- A post that meets a rubber-like pad at the end of a robot axis's travel. The same piece serves two joints.
- Each joint has a 50 H7 socket with an M16 thread in its floor. Datum: the socket's mouth. The sockets are 72 and 62 mm deep.
- The pads are 46 long; their middles lie 33 mm beyond the mouth of the deeper socket and 43 beyond the other.
- Over the deeper socket, a fixed face passes 59 mm from the mouth, and nothing may touch it. Elsewhere in the turn the fixed base lies about 86 mm from this mouth. The turntable, which holds the socket, can be lifted off the base.
- Blow: 150 kN sideways at the pad's middle, from either side.
- It must be replaceable after a crash.
- Dusty indoor air. 800 a year.

The worst case is the shallower socket: 150 kN on a 43 mm lever bends the post with 6.45 kN m at the mouth. At 50 across with a 17.5 bore this gives 535 MPa; at 40 across it would be about 1,070. So the post fills its socket, in 42CrMo4 tempered to 32 HRC, which has a strength of about 1,000 MPa.

It is turned, tempered, then ground to 49.95 so that it slides in and can be drawn out again. From the deeper socket it comes out only with the turntable lifted off the base: it needs 128 mm in front of the mouth, and the base leaves about 86.

One length serves both joints: 128 stands out 56 from the deeper socket, 3 short of the passing face, and 66 from the other. Both cover the whole pad. The socket takes the blow; one long M16 screw down the middle only holds the post in, with its head sunk in an 18 deep counterbore.

CAD program (OpenSCAD, mm):

```openscad
// Stop dog. z = 0 is its inner end, on the socket's floor; the socket's mouth is at z = 72 or 62.

$fn = 96;

LEAD = 1;  // lead-in chamfer
DOG_D = 50;
DOG_PLAY = 0.05;
DOG_L = 128;
DOG_SINK = [26, 18];  // diameter and depth
CLEARANCE = 17.5;  // M16
eps = 0.01;

module barrel(r, z0, z1, edge = LEAD) {
    rotate_extrude()
        polygon([
            [0, z0], [r - edge, z0], [r, z0 + edge],
            [r, z1 - edge], [r - edge, z1], [0, z1]
        ]);
}

difference() {
    barrel((DOG_D - DOG_PLAY) / 2, 0, DOG_L);

    translate([0, 0, -eps])
        cylinder(d = CLEARANCE, h = DOG_L + 2 * eps);

    translate([0, 0, DOG_L - DOG_SINK[1]])
        cylinder(d = DOG_SINK[0], h = DOG_SINK[1] + eps);
}
```
